- Keeps the outer rings of two spindle bearings apart.
- Datum: spindle axis.
- Housing bore: 32 mm, shared with both bearings.
- Outer rings: flat land from 28.2 to 32 mm diameter; inside it are the shields.
- A second spacer, 23.5 mm outside, turns with the spindle in the same gap.
- Gap between the bearings: 7 mm nominal. The exact length depends on the rings, housing and cover as made; the cover must meet the outer stack 0.04 mm before it would meet the housing, so that its screws clamp the stack.
- Clean, greased, indoors.
- One for the year's single machine.

Length is the only critical size, and it isn't known until the neighbours have been measured. A plain ring suits that: it is turned on the bar, then faced in a collet to the measured length, about 7 mm, with both faces parallel.

The outside is 31.9 mm, so it slides into the 32 mm bore without steering the bearings. The bore is 29 mm. It stays outside the shields by 0.4 mm all round and clears the turning spacer by 2.75 mm. That leaves a 1.45 mm wall, all of it on the rings' land.

I choose 303 stainless because it turns cleanly and won't rust if the grease thins.

The part in CadQuery (millimetres):

```python
"""Bearing spacer."""

import cadquery as cq

SPINDLE_BEARING = dict(bore=20, outside=32, width=7, inner=23.8)  # 6804
HUB_LIP = 29
SPACER_H = 7
RING_PLAY = 0.1


def ring(outside, bore, height):
    return cq.Workplane("XY").circle(outside / 2).circle(bore / 2).extrude(height)


BEARING_SPACER = (SPINDLE_BEARING["outside"] - RING_PLAY, HUB_LIP, SPACER_H)  # faced to the measured rings, housing and cover, so that the cover clamps the outer rings

result = ring(*BEARING_SPACER)
```
